Design the last member of a 48:1 wheel drive for a classroom robot car: it takes torque from a 12-tooth, module 0.5 pinion and turns the wheel. Heights are from the gearbox's joint plane, positive toward the wheel. The pinion has a profile shift of +0.5 module, so its axis is 11.25 mm away from that of an unshifted 32-tooth gear, not 11 mm; its teeth are free from 5 to 8 mm. Bearings lie at 8.1 to 10.2 mm, bored 5.5 mm, and at -9.4 to -1.4 mm, where the bore can follow the shaft. Between them a loose gear turns on the shaft from -1.3 to 5.1 mm. The wheel fits a standard end 5.4 mm across and 3.7 mm over flats, 8 mm long, and the wheel's socket narrows inward by 0.6 degrees a side; the shaft is 37 mm overall, centred on the joint, with 8 mm of flats at the far end too. It must give 2.67:1, carry 0.08 N m at stall and 106 N mm of bending where the wheel's flats begin, and run at 200 rpm in grease.

Gear and shaft are one acetal moulding, so no joint between them has to carry the 0.08 N m. The ratio asks for 32 teeth. They are 2.5 mm wide, from 5.2 to 7.7 mm, and a 7.5 mm collar runs on to 8.0 mm, which leaves 0.1 mm to the bearing's face.

The mould parts at the gear. On the wheel side the journal stays a true 5.4 mm cylinder for its short bearing. Behind the gear the shaft is long, so it thins by 0.6 degrees to leave the mould, and the loose gear and rear bearing are bored to the same taper.

A solid 5.4 mm bar would sink and bend as it cools. A core pin from each end leaves a wall of 1.7 to 2 mm in the round part, 0.8 to 1 mm behind the flats, and a 2 mm web in the middle. At the start of the flats, 106 N mm gives about 10 MPa, far below acetal's yield. Both ends are chamfered 0.3 mm to start the wheel.

The model, in build123d:

```python
"""Output shaft."""

import math
from build123d import *

UP = (Align.CENTER, Align.CENTER, Align.MIN)
SIDES = (-1, 1)
CASE_FLOOR = 8.1
SHAFT_D, SHAFT_FLATS, SHAFT_L, FLAT_L = 5.4, 3.7, 37, 8  # TT wheel shaft
SHAFT_DRAFT = 0.6
MODULE, PRESSURE_ANGLE, TOOTH_THINNING = 0.5, 20, 0.05
OUTPUT_TEETH = 32
OUTPUT_Z = 5.2
END_PLAY = 0.1


def polar(radius, degrees):
    return radius * math.cos(math.radians(degrees)), radius * math.sin(math.radians(degrees))


def flatted(diameter, flats):
    """A circle with two flats, which face along y."""
    with BuildSketch() as section:
        Circle(diameter / 2)
        Rectangle(diameter + 1, flats, mode=Mode.INTERSECT)
    return section.sketch


def inner_shaft_radius(z):
    """Behind its gear the output shaft thins by its draft"""
    return SHAFT_D / 2 - (OUTPUT_Z - z) * math.tan(math.radians(SHAFT_DRAFT))


def half_tooth(teeth, shift, radius):
    """Half the angle, in degrees, that an involute tooth fills at that radius."""
    involute = lambda angle: math.tan(angle) - angle
    pressure, pitch_r = math.radians(PRESSURE_ANGLE), MODULE * teeth / 2
    thickness = MODULE * (math.pi / 2 + 2 * shift * math.tan(pressure)) - TOOTH_THINNING
    local = math.acos(min(pitch_r * math.cos(pressure) / radius, 1))
    return math.degrees(thickness / (2 * pitch_r) + involute(pressure) - involute(local))


def gear_outline(teeth, shift=0.0, tip=None, root=None):
    """An involute spur gear with a tooth on +x."""
    pitch_r = MODULE * teeth / 2
    tip, root = tip or pitch_r + MODULE * (1 + shift), root or pitch_r - MODULE * (1.25 - shift)
    foot = max(root, pitch_r * math.cos(math.radians(PRESSURE_ANGLE)))
    flank = [(r, half_tooth(teeth, shift, r)) for r in (foot, (foot + tip) / 2, tip)]
    edges, step = [], 360 / teeth
    for middle in (k * step for k in range(teeth)):
        rise, fall = ([polar(r, middle + way * half) for r, half in flank] for way in SIDES)
        before, after, following = (polar(root, middle + a) for a in (-flank[0][1], flank[0][1], step - flank[0][1]))
        edges += [Edge.make_three_point_arc(*rise), Edge.make_line(rise[-1], fall[-1]), Edge.make_three_point_arc(*fall), Edge.make_line(after, following)]
        if foot > root:
            edges += [Edge.make_line(before, rise[0]), Edge.make_line(fall[0], after)]
    return Face(Wire(edges))


shoulder = SHAFT_L / 2 - FLAT_L
with BuildPart() as shaft:
    with BuildSketch(Plane.XZ):
        Polygon((0, -shoulder), (inner_shaft_radius(-shoulder), -shoulder), (SHAFT_D / 2, OUTPUT_Z), (SHAFT_D / 2, shoulder), (0, shoulder), align=None)
    revolve(axis=Axis.Z)
    extrude(Plane.XY.offset(shoulder) * flatted(SHAFT_D, SHAFT_FLATS), FLAT_L, taper=SHAFT_DRAFT)
    extrude(Plane((0, 0, -shoulder), x_dir=(1, 0, 0), z_dir=(0, 0, -1)) * flatted(2 * inner_shaft_radius(-shoulder), SHAFT_FLATS), FLAT_L, taper=SHAFT_DRAFT)
    extrude(Pos(Z=OUTPUT_Z) * gear_outline(OUTPUT_TEETH), 2.5, dir=(0, 0, 1))
    with Locations((0, 0, OUTPUT_Z)):
        Cylinder(3.75, CASE_FLOOR - END_PLAY - OUTPUT_Z, align=UP)
    chamfer([e for k in (0, -1) for e in shaft.faces().sort_by(Axis.Z)[k].edges()], 0.3)
    with Locations(Plane.XY.offset(1), Plane.YX.offset(1)):  # cored from both ends
        Cone(0.7, 0.95, SHAFT_L / 2 - 1, align=UP, mode=Mode.SUBTRACT)

result = shaft.part
```
